Two of these link a ball nut to the beam of a measuring gantry, side by side in the plane of the screw. Together they pass on 2,160 N, pushing or pulling. The beam may sit 0.1 mm higher or lower than the nut, and the pair must not press on the nut with more than 50 N because of it. Measured along the travel from the centre of the nut's seat, that seat offers a flat land from −20 to 20 mm with M6 threads at −12 and 12. The beam's land starts at 50 mm, with M6 threads at 58 and 82. A wall of the seat stands 15 mm to one side of the line of threads. The yearly need is 120.

Stiff along the travel and soft in height calls for a thin flat strip. I take hardened spring steel, 1 mm thick and 24 mm wide, laser-cut as it comes, so no heat treatment can warp it afterwards.

Only the 30 mm between the lands is free. A height error of 0.1 mm then presses with 12 × 206,000 × 2 × 0.1 / 30³ = 18 N per strip, 37 N for the pair. At 2 mm thickness it would be eight times as much.

In compression, with one end free to shift in height, the strip buckles at π² × 206,000 × 2 / 30² = 4,500 N; its share of the peak is 1,080 N. At a 6.6 mm screw hole 17.4 mm² remains, which gives 62 MPa.

The strip is 110 mm long, so it covers the nut's land fully and reaches 8 mm past the last screw. Both ends are alike, so it can't be fitted the wrong way round. Its edge clears the wall by 3 mm.

The model, in CadQuery:

```python
"""Drive leaf."""

import cadquery as cq

CLEAR = {3: 3.4, 4: 4.5, 5: 5.5, 6: 6.6, 8: 9, 10: 11, 20: 22}
LEAF = 1
LEAF_WIDTH = 24
LEAF_SPAN = 70
NUT_SEAT = 40


def pm(half, middle=0):
    """The two places at that distance from the middle."""
    return middle - half, middle + half


LEAF_HOLES = [(x, 0) for x in pm(12)]  # either end of a leaf

leaf = (
    cq.Workplane("XY")
    .center(LEAF_SPAN / 2, 0)
    .rect(LEAF_SPAN + NUT_SEAT, LEAF_WIDTH)
    .extrude(LEAF)
    .edges("|Z")
    .fillet(3)
)
holes = (
    cq.Workplane("XY")
    .pushPoints([(end + x, y) for end in (0, LEAF_SPAN) for x, y in LEAF_HOLES])
    .circle(CLEAR[6] / 2)
    .extrude(LEAF)
)

result = leaf.cut(holes)
```
